Air-cooled condenser slabs stand along both sides of a chiller's fan room. At each end of a slab, this part holds the tubes and stops air from slipping round the fins. Measure x outward from the fins' inner face and y up from their foot.

- Fins: 32 mm deep, 508 mm high.
- 20 copper tubes at x 16, the first at y 12.7, then every 25.4 mm. They are pushed through at 9.52 mm and then widened to 10 mm.
- Deck below at y −6.5, cover above at y 514.5. Each has a screw hole at x 16, 12 mm beyond the fins' end.
- Their outer lips, at x 42, reach up to y 16 and down to y 484. The cover's inner lip, at x −4, reaches down to y 500.
- Cabinet post: face at x 42, from 6.5 to 29.5 mm beyond the fins' end.
- Fan cables climb the inner side on stick-on mounts 12.5 mm wide.
- Half a slab's weight, 40 N.
- 2,400 a year, for left and right, front and rear.

Four places, one part: the holes and flanges are symmetrical about mid-height, so the sheet serves the other end upside down. It is 1.5 mm galvanised steel, laser-cut with three flanges folded the same way, and needs no paint.

The tube holes are 10 mm. The tubes slide in with 0.48 mm of play and are then widened until they grip. The slab's weight thus passes through the tubes into this sheet and down to the deck.

It is 521 mm high and fills the space between deck and cover. Top and bottom flanges, 20 mm deep, each have a 3.3 mm hole for a tapping screw.

The third flange closes the gap beside the fins. It lies against the post's face at x 42 and overlaps it by 13.5 mm, so air slips between slab and post only through short gaps at the lips of deck and cover.

On the inner side the sheet extends 18 mm past the fins, a land for the 12.5 mm cable mounts. For 33 mm at top and bottom it is only 34 mm wide, which clears the lips of deck and cover.

CAD program (CadQuery, mm):

```python
"""End sheet. In the fin pack's axes, with z = 0 on the last fin; it serves the other end upside down."""

import cadquery as cq

HALF_W = 275
FRAME_T = 2
REBATE = 17  # the posts' flanges lie this far behind the skin
SEAT = REBATE + FRAME_T  # and those of base and roof behind them
DECK_Z = 728
DECK_T = 1.5
INNER_X = HALF_W - SEAT  # deck and coil covers lie against the posts' flanges
COVER_Z = 1252
COVER_LIP = 32
TUBE_PITCH = 25.4
TUBES_HIGH = 20
EXPANDED_D = 10
FIN_W = 32
PACK_X = 214
PACK_Z = 736
END_SHEET_FLANGE, END_SHEET_SCREW, END_SHEET_LAND = 20, 12, 18  # the land carries the fans' cables


def tube_at(k):
    """Where a tube lies, from the pack's inner lower corner."""
    return FIN_W / 2, (k + 0.5) * TUBE_PITCH


low, high, clear = DECK_Z + DECK_T - PACK_Z, COVER_Z - DECK_T - PACK_Z, COVER_LIP + 1
length = high - low
side = INNER_X - PACK_X

# channel with a flange at either end; bends have an inside radius of the sheet's thickness
channel = (
    cq.Workplane("XY", origin=(0, low, 0))
    .box(FIN_W + 2, length, END_SHEET_FLANGE, centered=False)
    .edges("|X and <Z")
    .fillet(2 * DECK_T)
)
channel_inside = (
    cq.Workplane("XY", origin=(0, low + DECK_T, DECK_T))
    .box(FIN_W + 2, length - 2 * DECK_T, END_SHEET_FLANGE - DECK_T, centered=False)
    .edges("|X and <Z")
    .fillet(DECK_T)
)

# angle with the land and the side flange
angle = (
    cq.Workplane("XY", origin=(-END_SHEET_LAND, low + clear, 0))
    .box(END_SHEET_LAND + side, length - 2 * clear, END_SHEET_FLANGE, centered=False)
    .edges("|Y and >X and <Z")
    .fillet(2 * DECK_T)
)
angle_inside = (
    cq.Workplane("XY", origin=(-END_SHEET_LAND, low + clear, DECK_T))
    .box(END_SHEET_LAND + side - DECK_T, length - 2 * clear, END_SHEET_FLANGE - DECK_T, centered=False)
    .edges("|Y and >X and <Z")
    .fillet(DECK_T)
)

tubes = (
    cq.Workplane("XY")
    .pushPoints([tube_at(k) for k in range(TUBES_HIGH)])
    .circle(EXPANDED_D / 2)
    .extrude(DECK_T)
)
screws = (
    cq.Workplane("XZ", origin=(0, high, 0))
    .center(FIN_W / 2, END_SHEET_SCREW)
    .circle(3.3 / 2)
    .extrude(length)
)

result = channel.cut(channel_inside).union(angle.cut(angle_inside)).cut(tubes).cut(screws)
```
